This is the mast of a shelf-scanning robot's tower, 150 a year: it stands on a foot block and carries a head bracket 1,849 mm higher, each on two M8 screws 80 mm apart, and is tied back at 157 and 528 mm while shoppers push with 60 N at 1,365 mm. Heights are from its foot and offsets from its middle, forward positive. The shelf side takes eleven lamp boards (M3 pairs 28 mm apart in height, at +12, centred at 232 mm and every 125 mm above), head lamps (M3 at +3 ± 14, 1,580 mm; at +3 ± 25, 1,653, 1,706, 1,759 and 1,812 mm) and M4 posts at ±50 (15, 85, 265, 865, 1,485 and 1,837 mm); the back takes M5 fixings at any height along ±40 and a board on four M3, 42 × 110 mm about +4 and 715 mm; the front edge takes M3 at 1,751 and 1,804 mm, 8 mm behind the shelf side.

Dozens of fixings lie along one straight line, and the mast must hardly bend. An extrusion in 6063-T6 gives both: the section does the work, and each piece is only sawn, tapped in a jig and anodised.

The section is a 120 × 40 mm box. Its lamp face is 4 mm thick, so an M4 thread gets more than five turns; the other walls are 3 mm.

Two T-slots in the back, 80 mm apart, take M5 slot nuts at any height, which saves tapping holes for those fixings. Behind each slot a web joins back and face, with a 6.8 mm core in it. Tapped M8 for 24 mm at both ends, the cores hold foot block and head bracket.

The plain box has about 290,000 mm⁴ in its weak direction. With 60 N acting 837 mm above the upper tie, and taken as free to turn at both ties, which lie 371 mm apart, it bends by 60 × 837² × (837 + 371) / (3 × 69,000 × 290,000) = 0.85 mm, so the cameras keep their aim.

The part in CadQuery (millimetres):

```python
"""Spine.

The origin is on the floor under the robot: z points up, y forward, and the shelf side faces -x.
The mast's foot is at z = 135, and its middle at y = 26.
"""

import cadquery as cq

SIDES = (-1, 1)
TOWER_X = -280
FACE_T, FACE_SETBACK = 2, 2
FACE_X = TOWER_X + FACE_SETBACK + FACE_T  # its inner side
LAMP_Y, LAMP_PITCH = 38, 62.5
LAMP_ZS = [336 + k * LAMP_PITCH for k in range(22)]
HEAD_LAMP_Y, LAMP_TILT = 29, 20
HEAD_LAMPS = [(1715, 0), (1774, LAMP_TILT), (1827, LAMP_TILT), (1880, LAMP_TILT), (1933, LAMP_TILT)]  # opening's height, upward tilt


def grid(dx, dy, at=(0, 0)):
    """The corners of a rectangle, or the ends of a line if one size is 0."""
    return sorted({(at[0] + i * dx / 2, at[1] + j * dy / 2) for i in SIDES for j in SIDES})


CASTOR_H = 100
ROCKER_T = 3
ROCKER_GAP = 10
ROCKER_TOP = CASTOR_H + ROCKER_T
PLATE_T = 6
CHASSIS_Z = ROCKER_TOP + ROCKER_GAP
CHASSIS_TOP = CHASSIS_Z + PLATE_T
CORE_D = 6.8
CORE_THREAD = 24
FACE_POST = 40  # standoffs from the spine to the face
SPINE_W, SPINE_D, SPINE_FRONT_T, SPINE_T = 120, 40, 4, 3
SPINE_X, SPINE_Y, SPINE_TOP = FACE_X + FACE_POST, 26, 1984  # its lamp face, middle and upper end
SPINE_BACK, SPINE_MID = SPINE_X + SPINE_D, SPINE_X + SPINE_D / 2
SLOT_YS, SLOT_MOUTH, SLOT_W, SLOT_LIP, SLOT_DEPTH = (SPINE_Y - 40, SPINE_Y + 40), 8.2, 16, 3, 11  # 8 mm T-slots
SPINE_CORES = [(SPINE_MID, y) for y in SLOT_YS]
SHOE = (104, 132, 16)
SPINE_Z = CHASSIS_TOP + SHOE[2]
FACE_POSTS = [(SPINE_Y + dy, z) for z in (400, 1000, 1620, 1972) for dy in (-50, 50)]
FOOT_FACE_POSTS = grid(100, 70, (SPINE_Y, 185))
LAMP_BOARD_HOLES = grid(28, 0)
LAMP_BOARD_ZS = [z + LAMP_PITCH / 2 for z in LAMP_ZS[::2]]
WEDGE_HOLES = grid(50, 0, (0, 24))
WEDGE_ZS = [z - 10 for z, tilt in HEAD_LAMPS if tilt]
LAMP_DRIVER_Z = 850
LAMP_DRIVER_PITCH = (110, 42)
LAMP_DRIVER_Y = 30
RANGER_HOLES = grid(53, 0)
AHEAD_RANGER_X = -228
AHEAD_RANGER_Z = 1912


def bars(dx, dy, points):
    """Rectangular bars over the spine's whole height."""
    return cq.Workplane("XY", origin=(0, 0, SPINE_Z)).pushPoints(points).rect(dx, dy).extrude(SPINE_TOP - SPINE_Z)


def pins(plane, origin, d, points, length):
    return cq.Workplane(plane, origin=origin).pushPoints(points).circle(d / 2).extrude(length)


def spine_profile():
    """A box with a thick lamp face, and two T-slots in its back, each tied to the face by a web with a screw core."""
    foot, height = (0, 0, SPINE_Z), SPINE_TOP - SPINE_Z
    cavity_x = SPINE_MID + (SPINE_FRONT_T - SPINE_T) / 2
    cavity = bars(SPINE_D - SPINE_FRONT_T - SPINE_T, SPINE_W - 2 * SPINE_T, [(cavity_x, SPINE_Y)]).edges("|Z").fillet(1)
    wall_x = SPINE_BACK - (SLOT_DEPTH + SPINE_T) / 2
    slot_x = SPINE_BACK - (SLOT_DEPTH + SLOT_LIP) / 2
    return (
        bars(SPINE_D, SPINE_W, [(SPINE_MID, SPINE_Y)])
        .edges("|Z").fillet(2)
        .cut(cavity)
        .union(bars(SPINE_D, SPINE_T, SPINE_CORES))
        .union(pins("XY", foot, CORE_D + 6, SPINE_CORES, height))
        .cut(pins("XY", foot, CORE_D, SPINE_CORES, height))
        .union(bars(SLOT_DEPTH + SPINE_T, SLOT_W + 2 * SPINE_T, [(wall_x, y) for y in SLOT_YS]))
        .cut(bars(2 * SLOT_DEPTH, SLOT_MOUTH, [(SPINE_BACK, y) for y in SLOT_YS]))
        .cut(bars(SLOT_DEPTH - SLOT_LIP, SLOT_W, [(slot_x, y) for y in SLOT_YS]))
    )


SPINE_FRONT_TAPS = {3: [(LAMP_Y, z + dz) for z in LAMP_BOARD_ZS for dz, _ in LAMP_BOARD_HOLES] + [(HEAD_LAMP_Y + dy, HEAD_LAMPS[0][0]) for dy, _ in LAMP_BOARD_HOLES]
                    + [(HEAD_LAMP_Y + dy, z + dz) for z in WEDGE_ZS for dy, dz in WEDGE_HOLES], 4: FACE_POSTS + FOOT_FACE_POSTS}
SPINE_BACK_TAPS = grid(*LAMP_DRIVER_PITCH[::-1], (LAMP_DRIVER_Y, LAMP_DRIVER_Z))
SPINE_SIDE_TAPS = [(AHEAD_RANGER_X, AHEAD_RANGER_Z + dz) for dz, _ in RANGER_HOLES]

spine = spine_profile()
for z in (SPINE_Z, SPINE_TOP - CORE_THREAD):
    spine = spine.cut(pins("XY", (0, 0, z), 8, SPINE_CORES, CORE_THREAD))
for d, points in SPINE_FRONT_TAPS.items():
    spine = spine.cut(pins("YZ", (SPINE_X, 0, 0), d, points, SPINE_FRONT_T))
spine = spine.cut(pins("YZ", (SPINE_BACK, 0, 0), 3, SPINE_BACK_TAPS, -SPINE_T))
spine = spine.cut(pins("XZ", (0, SPINE_Y + SPINE_W / 2, 0), 3, SPINE_SIDE_TAPS, SPINE_T))

result = spine
```
